The guide closes the lower end of a riveting cylinder and steers its ram. Heights are from the body's underside, up positive.

- Body: recess 140 mm across and 12 deep, then a 100 mm bore; eight M6 threads on a 124 mm circle.
- Ram: chromed rod, 79.95 mm. The piston comes down to 40 mm. Oil enters the bore's wall at 34 mm.
- Below, a stroke ring with thread M110 x 2 screws onto the guide. At the longest stroke its top stands at −36 mm.
- With the ram drawn back, a 97 mm flange on it stands with its top at −30 mm and must find room inside the guide.

Oil reaches 65 bar. Either that pressure or the ram landing on the ring pulls the guide from the body with 18.4 kN. Oil must stay in and dust out. Twenty a year.

Cast iron runs well against chrome with a film of oil, so the guide is its own bearing: an 80 mm bore, 66 mm long, with 0.05 mm of play. Everything is round and is turned in two chuckings.

Upward, a spigot fits the 100 mm bore and carries an O-ring. Its top 8 mm shrinks to 92 mm, which leaves a 4 mm ring of space where the oil enters, and it ends at 38 mm, 2 mm short of the piston. A rod seal sits at 8 mm and a wiper at −23 mm.

Downward, the M110 x 2 neck reaches −48 mm. At the longest stroke 10 mm of full thread, five turns, still holds the ring. Below −28 mm the neck opens to 98 mm and takes in the ram's flange.

Eight M6 screws share 18.4 kN: 2.3 kN each, or 2,300 / 20.1 = 114 MPa.

CAD program (CadQuery, mm):

```python
"""Ram guide."""

import cadquery as cq

BORE = 100
ROD = 80
FLANGE_D = 140
FLANGE_CIRCLE = 124
CHAMBER_W = 4
SLIP = 0.02
CORD_GLAND = (2.8, 4.8)
SLIPPER_GLAND = (5.5, 4.2)
WIPER_GLAND = (4, 4)
CHAMBER_H = 8
GUIDE_FLANGE, GUIDE_TOP, GUIDE_BORE_END = 12, 38, -28
NECK_THREAD = 110
NECK_BORE = 98
NECK_END = -48
GUIDE_SEALS = (23, 8)
WIPER_Z = -23
SCREWS = {4: (0.7, 4.5, 7, 8, 3), 5: (0.8, 5.5, 8.5, 10, 4), 6: (1, 6.6, 10, 11, 5), 8: (1.25, 9, 13, 14, 6), 10: (1.5, 11, 16, 18, 8)}
LEAD_IN = 0.5


def start(d, z, way=-1, c=LEAD_IN):
    """The chamfer at the top of an outside (way -1) or a bore (way 1)."""
    return [(d + 2 * way * c, z), (d, z - c)]


def finish(d, z, way=-1, c=LEAD_IN):
    return [(d, z + c), (d + 2 * way * c, z)]


def gland(d, z, way, size):
    """A groove in an outside (way -1) or a bore (way 1); its floor is measured from the nominal diameter."""
    depth, width = size
    floor = round(d) + 2 * way * depth
    return [(d, z + width / 2), (floor, z + width / 2), (floor, z - width / 2), (d, z - width / 2)]


GUIDE_NOSE = BORE - 2 * CHAMBER_W
GUIDE_OUT = [(GUIDE_NOSE, GUIDE_TOP), (GUIDE_NOSE, GUIDE_TOP - CHAMBER_H), *start(BORE - SLIP, GUIDE_TOP - CHAMBER_H, c=1), *gland(BORE - SLIP, GUIDE_SEALS[0], -1, CORD_GLAND),
             (BORE - SLIP, GUIDE_FLANGE), (FLANGE_D - 0.2, GUIDE_FLANGE), *finish(FLANGE_D - 0.2, 0), (NECK_THREAD - 3, 0), (NECK_THREAD - 3, -4), (NECK_THREAD, -4), *finish(NECK_THREAD, NECK_END, c=1.5)]
GUIDE_IN = [*start(ROD, GUIDE_TOP, 1, 1), *gland(ROD, GUIDE_SEALS[1], 1, SLIPPER_GLAND), *gland(ROD, WIPER_Z, 1, WIPER_GLAND), *finish(ROD, GUIDE_BORE_END, 1, 1),
            (NECK_BORE, GUIDE_BORE_END), *finish(NECK_BORE, NECK_END, 1)]

body = (
    cq.Workplane("XZ")
    .polyline([(d / 2, z) for d, z in [*GUIDE_OUT, *GUIDE_IN[::-1]]])
    .close()
    .revolve(360, (0, 0), (0, 1))
)

# M6 flange bolts, counterbored from the underside
result = (
    body.copyWorkplane(cq.Workplane("YX"))
    .polarArray(FLANGE_CIRCLE / 2, 0, 360, 8)
    .cboreHole(SCREWS[6][1], SCREWS[6][3], 6 + 0.5, GUIDE_FLANGE)
)
```
